An aircraft's left side panel has a triangular window with a lamp behind it. Close the window so that light passes and grass does not.

- Positions in mm: x to the tail, y outward, z up.
- The panel's wall is 1.2 thick here up to z = 32.8; above that it is solid inward to y = 15.2. Its outer face passes through (−77, 16.7, 29.5), (−63, 16.7, 35) and (−50, 22.5, 29.5).
- Seen from the side, the window's corners (x, z) are (−76.5, 29.7), (−63, 34.5) and (−51, 29.8), radius 0.5. Its edges run straight inward along y.
- Nothing may stand proud of the outer face, because a propeller passes close by.
- It is fixed for good, and is knocked in crashes.
- 1,500 a year.

Clear and hard to break points to polycarbonate, and the small slanted shape to injection moulding, with the parting halfway through the thickness.

The lens follows the window with a gap of 0.15 mm all round for adhesive. It is 1.2 mm thick and lies flush with the panel outside, which leaves the propeller's room as it was. Inside it is flush up to z = 32.8; above that the panel is thicker, and the lens ends up to 2.2 mm short of its inner face.

A smaller triangle is sunk 0.2 mm into the outer face. The rear tip is cut off square by 0.6 mm. The gate goes there, and the stub that it leaves has room in the window's corner, so it needs no careful trimming.

The part in build123d (millimetres):

```python
"""Left side lens, in its place on the aircraft; outward is -y here."""

import functools
from build123d import *

CHEEK_Y = 11.2
CHEEK_T = 4
SIDE_Y = CHEEK_Y + CHEEK_T  # outer faces of cheeks and tail, on which the side panels lie
PANEL_T, POD_WALL = 1.5, 1.2
PANEL_Y = SIDE_Y + PANEL_T
POD_Y = 22.5
PANEL_FOOT = 16.7
POD_FRONT, POD_REAR, POD_BROW, POD_SHOULDER, POD_HIP = -50, -10, 35, 29.5, 21  # the shoulder slopes away under the front propellers' tips
POD_NOSE, POD_CORNER = (-77, PANEL_Y, POD_SHOULDER), (POD_FRONT, POD_Y, POD_SHOULDER)
POD_FACETS = {
    "top": [POD_CORNER, (POD_REAR, POD_Y, POD_SHOULDER), (POD_REAR, PANEL_Y, POD_BROW)],
    "bottom": [(POD_FRONT, POD_Y, POD_HIP), (POD_REAR, POD_Y, POD_HIP), (POD_REAR, 19, PANEL_FOOT)],
    "rear": [(POD_REAR, POD_Y, POD_SHOULDER), (POD_REAR, POD_Y, POD_HIP), (-1, PANEL_Y, POD_SHOULDER)],
    "front": [POD_CORNER, (POD_FRONT, POD_Y, POD_HIP), POD_NOSE],
    "lens": [POD_NOSE, (-63, PANEL_Y, POD_BROW), POD_CORNER],
    "chin": [(-77, PANEL_Y, 28.5), (-57, PANEL_Y, PANEL_FOOT), (POD_FRONT, POD_Y, POD_HIP)],
}
RELIEF = 0.4
LENS_WINDOW, LENS_R, GATE_FLAT = [(-76.5, 29.7), (-63, 34.5), (-51, 29.8)], 0.5, 0.6
LENS_DIMPLE = [(-68.5, 31), (-63, 33), (-58, 31.2)]
GLUE_GAP = 0.15


def outline(points, radius=0):
    with BuildSketch(mode=Mode.PRIVATE) as sketch:
        with BuildLine():
            area = sum(a[0] * b[1] - a[1] * b[0] for a, b in zip(points, [*points[1:], points[0]]))
            Polyline(*(points if area > 0 else points[::-1]), close=True)
        make_face()
        if radius:
            fillet(sketch.vertices(), radius)
    return sketch.sketch


def grown(sketch, amount):
    return Face(sketch.face().outer_wire().offset_2d(amount, kind=Kind.INTERSECTION))


def side_plane(outward):
    """The (x, z) plane so far out on the left side; it faces outward."""
    return Plane.XZ.offset(outward)


def facet(name, inset=0):
    """A face of the left pod, moved inward by inset; it faces outward."""
    a, b, c = (Vector(x, -out, z) for x, out, z in POD_FACETS[name])
    normal = (b - a).cross(c - a).normalized()
    return Plane(a, z_dir=normal if normal.Y < 0 else -normal).offset(-inset)


@functools.cache
def make_left_side_lens():
    with BuildPart() as lens:
        extrude(side_plane(SIDE_Y - 2) * grown(outline(LENS_WINDOW, LENS_R), -GLUE_GAP), amount=POD_Y, dir=(0, -1, 0))
        split(bisect_by=facet("lens"), keep=Keep.BOTTOM)
        split(bisect_by=facet("lens", POD_WALL), keep=Keep.TOP)
        with BuildPart(mode=Mode.SUBTRACT):
            extrude(side_plane(SIDE_Y) * outline(LENS_DIMPLE, LENS_R / 2), amount=POD_Y, dir=(0, -1, 0))
            split(bisect_by=facet("lens", RELIEF / 2), keep=Keep.TOP)
        split(bisect_by=Plane.YZ.offset(lens.part.bounding_box().max.X - GATE_FLAT), keep=Keep.BOTTOM)  # room for the gate's stub
    return lens.part


result = make_left_side_lens()
```
